- Joins the plus end of one AA cell to the minus end of the next in a toy's plastic battery holder.
- Datum: the middle of the part. The cells' axes lie 7.3 mm to each side of it.
- It slides edgewise into a slot 27.7 mm wide and about 0.35 deep at its closed end. Lips cover 0.75 mm at each end of the slot.
- A conical spring, 9.8 mm across its base, is soldered on over one cell axis. The other cell's pip presses directly on the part.
- It must stay in place when the cells are changed, with no further fixing.
- Current: 1 A in use, 2.5 A at worst. Contact force: up to 5 N.
- Cells may leak or the toy may be stored damp.
- 600,000 a year.

At 600,000 a year a plain flat blank from a progressive die is the cheapest contact, and it needs no bends because the spring is a separate part.

The plate is 10 mm high, which just carries the 9.8 mm base of the spring. It is 0.3 mm thick, to enter the slot. Steel conducts well enough: 14.6 mm between the cells through 3 mm² is about 0.6 milliohm, or under 2 mV at 2.5 A. Brass would cost more and gain nothing that matters here. Nickel plating resists damp, solders well and keeps the touching face clean.

The body is 27.2 mm wide. Two barbs on each end edge bring it to 27.8, so they bite 0.05 mm into each side of the 27.7 mm slot. They slope on the leading side and are square behind, so the plate goes in easily and resists coming out. The leading corners are cut off by 0.5 mm to find the slot.

The model, in CadQuery:

```python
"""Link contact."""

import cadquery as cq

CELL_PITCH = 14.6
CONTACT_T = 0.3
CONTACT_W = 13.2
CONTACT_H = 10
CONTACT_BARB = 0.3


def contact_outline(width):
    """A plate that is pushed into its slot toward -y, with two barbs on each edge."""
    tip, edge, half = width / 2, width / 2 - CONTACT_BARB, CONTACT_H / 2
    barbs = [corner for y in (-1, 3) for corner in ((edge, y - 1.5), (tip, y - 0.4), (tip, y), (edge, y))]
    side = [(edge - 0.5, -half), (edge, 0.5 - half), *barbs, (edge, half)]
    return side + [(-x, y) for x, y in side[::-1]]


width = CONTACT_W + CELL_PITCH

result = cq.Workplane("XY").polyline(contact_outline(width)).close().extrude(CONTACT_T)
```
